We need the link between the ball nut and the hollow rod of an electric cylinder. It also guides the rod's lower end in the tube, whose honed bore is Ø105.

Datum is the nut's upper face, z = 0. The nut has a Ø104 flange with twelve M6 screws from below, on Ø92 from 15° on, and a Ø80 register 8 high. The rod ends in a stub with an M68 × 2 thread; above the thread it has a Ø69 pilot, 24 long, and a Ø80 shoulder that comes to rest at z = 85. The screw passes through the middle. Round the stub, on the link's top face, stands a ring-spring bumper, Ø80 inside and Ø104 outside. At the upper end of the stroke it presses down with up to 125 kN.

Push and pull reach 66 kN, and the nut's torque of 600 N m reverses, so the stub must not work loose. Guide band is bought, 15 wide and 1.5 thick. Air must get past as it moves. It runs in grease, and we make 18 a year.

I turn it from hollow C45 bar: all its fits are round and on one axis, and the thread wants more strength than mild steel.

The outside is Ø104, half a millimetre clear of the tube all round. Two grooves of Ø101.8 hold the guide bands, 45 mm apart, so steel never touches the bore. The gap in each band lets air through. The first groove starts at 20 mm, above the ends of the twelve M6 threads, where the wall is only 12 mm.

Inside come an Ø80 seat for the nut's register, 46 mm of M68 × 2, and a Ø69 pilot bore that keeps the rod straight. The stub is tightened against the top face. The bumper's 125 kN on the ring around it make less than 40 MPa, which C45 bears easily.

To lock it, two radial M8 holes take dog-point screws that reach into the stub's pilot. I put them in the floor of the upper groove, so the guide band covers them and they can't back out.

CAD program (OpenSCAD, mm):

```openscad
/* Nut carrier. */

$fn = 192;
eps = 0.01;

EDGE = 0.5;  // lead-in on every bore, spigot and shaft end
LAND_EDGE = 0.3;

STROKE = 650;  // the rod's travel each way from mid stroke, until a bumper meets its stop
CASE_H = 215;
PLATE_T = 25;
COLLAR_Z = CASE_H + PLATE_T;
TUBE_TOP = 2210;
SOCKET_Z = 145;
BUMPER_L = 156;
NUT_D = 80;
NUT_FLANGE_T = 22;
CARRIER_D = 104;
CARRIER_ROOM = 14;
STUB_THREAD_D = 68;
STUB_PILOT = [69, 24];  // diameter, length
GUIDE_RING_Z = [20, 65];
GUIDE_RING_W = 15;
GUIDE_RING_BORE = 101.8;
BUSH_L = 120;
BUSH_SUNK = 14;
TUBE_Z = COLLAR_Z + SOCKET_Z;
BUSH_Z = TUBE_TOP + BUSH_SUNK - BUSH_L;
CARRIER_Z = TUBE_Z + STROKE + BUMPER_L + NUT_FLANGE_T;
STUB_Z = BUSH_Z - STROKE - BUMPER_L;
CARRIER_L = STUB_Z - CARRIER_Z;

NUT_BOLT_CIRCLE = 92;
NUT_BOLT_COUNT = 12;
NUT_BOLT_START = 15;
NUT_BOLT_D = 6;
NUT_BOLT_PITCH = 1;
NUT_BOLT_DEPTH = 13;

ROD_SCREWS = [90, 270];
ROD_SCREW_Z = GUIDE_RING_Z[1] + GUIDE_RING_W / 2;  // dog points lock the thread, and the upper guide ring keeps them in
ROD_SCREW_D = 8;
ROD_SCREW_DEPTH = 19;

// A land of the outside contour as [radius, z], both corners chamfered.
function land(bottom, top) = [
    [CARRIER_D / 2 - LAND_EDGE, bottom],
    [CARRIER_D / 2, bottom + LAND_EDGE],
    [CARRIER_D / 2, top - LAND_EDGE],
    [CARRIER_D / 2 - LAND_EDGE, top]
];

// A guide ring groove with its floor at GUIDE_RING_BORE.
function groove(z) = [
    [GUIDE_RING_BORE / 2, z],
    [GUIDE_RING_BORE / 2, groove_top(z)]
];

function groove_top(z) = z + GUIDE_RING_W + 0.2;

module half_section() {
    nut_r = NUT_D / 2;
    thread_r = STUB_THREAD_D / 2;
    pilot_r = STUB_PILOT[0] / 2;
    thread_top = CARRIER_L - STUB_PILOT[1] - 1;

    outside = concat(
        land(0, GUIDE_RING_Z[0]),
        groove(GUIDE_RING_Z[0]),
        land(groove_top(GUIDE_RING_Z[0]), GUIDE_RING_Z[1]),
        groove(GUIDE_RING_Z[1]),
        land(groove_top(GUIDE_RING_Z[1]), CARRIER_L)
    );

    // from the top down
    inside = [
        [pilot_r + EDGE, CARRIER_L],
        [pilot_r, CARRIER_L - EDGE],
        [pilot_r, thread_top],
        [thread_r, thread_top - EDGE],
        [thread_r, CARRIER_ROOM + EDGE],
        [thread_r + EDGE, CARRIER_ROOM],
        [nut_r, CARRIER_ROOM],
        [nut_r, EDGE],
        [nut_r + EDGE, 0]
    ];

    polygon(concat(outside, inside));
}

// A blind tapped hole going up from z = 0, its pilot two pitches deeper.
module tapped_hole(d, depth, pitch) {
    translate([0, 0, -eps]) {
        cylinder(d = d, h = depth + eps);
        cylinder(d = d - pitch, h = depth + 2 * pitch + eps);
    }
}

module nut_bolts() {
    for (k = [0 : NUT_BOLT_COUNT - 1])
        rotate([0, 0, NUT_BOLT_START + 360 * k / NUT_BOLT_COUNT])
            translate([NUT_BOLT_CIRCLE / 2, 0, 0])
                tapped_hole(NUT_BOLT_D, NUT_BOLT_DEPTH, NUT_BOLT_PITCH);
}

module carrier_ports() {
    for (angle = ROD_SCREWS)
        rotate([0, 0, angle])
            translate([CARRIER_D / 2 - ROD_SCREW_DEPTH, 0, ROD_SCREW_Z])
                rotate([0, 90, 0])
                    cylinder(d = ROD_SCREW_D, h = ROD_SCREW_DEPTH);
}

module carrier() {
    difference() {
        rotate_extrude() half_section();
        nut_bolts();
        carrier_ports();
    }
}

carrier();
```
